To tension a rubber track, a mechanic turns a 12 mm thick steel cam, welded to the middle of this shaft, with a key from outside the robot. The shaft lies between an inner plate 10 mm thick and an outer plate 4 mm thick, whose facing sides are 150 mm apart and which each have a 16.5 mm hole for it; the cam pushes with up to 2 kN, turning it takes 30 N m, and the setting must hold while other bolts are tightened. Mud and water reach it, and 50 a year are made.

The middle is 25 mm thick. With 2 kN halfway along 150 mm, the bending moment is 75 N m and the stress 49 MPa, so plain S235 bar will do, and it welds well to the cam.

Both ends are turned down to 16 mm journals, so the shoulders keep the shaft between the plates. The outer journal is 17 mm long and threaded M16. A thin nut on it pulls the shoulder against the outer plate, and friction holds the setting.

An 8 mm hexagon socket, 10 mm deep, sits in that same end, so the key holds the shaft while a spanner tightens the nut. This is the weakest section: between thread root and socket corners, 30 N m makes about 80 MPa of shear.

The socket is broached over a drilled hole. Zinc plating follows the welding, so the weld is covered too.

The model, in FreeCAD:

```python
"""Tension shaft, with Z pointing from midway between the plates to the outer one. A hexagon key turns it from outside the outer plate, with 30 N m when the cam pushes with 2 kN; its nut holds it while the other bolts are tightened."""

import math
import FreeCAD as App
import Part
from FreeCAD import Vector

INNER_T = 10
AXLE_L = 150
CAM_SHAFT = 25
CAM_JOURNAL = 16
CAM_KEY = 8


def rim(shape, radius, z):
    """The circular edges of this radius about Z at height z."""
    return [e for e in shape.Edges if isinstance(e.Curve, Part.Circle)
            and abs(e.Curve.Radius - radius) < 1e-4 and abs(e.Curve.Center.z - z) < 1e-4]


CAM_END = AXLE_L / 2 + 17


def hexagon(across, z0, z1):
    corner = across / 2 / math.cos(math.radians(30))
    points = [Vector(corner * math.cos(math.radians(60 * k)), corner * math.sin(math.radians(60 * k)), z0) for k in range(6)]
    flats = Part.Face(Part.makePolygon(points + points[:1]))
    return flats.extrude(Vector(0, 0, z1 - z0))


half, r, journal = AXLE_L / 2, CAM_SHAFT / 2, CAM_JOURNAL / 2
bottom, shoulder = 1 - half - INNER_T, 0.3 - half

shaft = Part.makeCylinder(journal, CAM_END - bottom, Vector(0, 0, bottom))
shaft = shaft.fuse(Part.makeCylinder(r, half - shoulder, Vector(0, 0, shoulder))).removeSplitter()
shaft = shaft.makeChamfer(1, rim(shaft, journal, bottom))
shaft = shaft.makeChamfer(0.5, rim(shaft, r, shoulder) + rim(shaft, r, half))
shaft = shaft.makeChamfer(1.3, rim(shaft, journal, CAM_END))

shaft = shaft.cut(Part.makeCylinder(CAM_KEY / 2, 13, Vector(0, 0, CAM_END - 13)))
shaft = shaft.cut(hexagon(CAM_KEY + 0.1, CAM_END - 10, CAM_END))

result = shaft.removeSplitter()
Part.show(result)
```
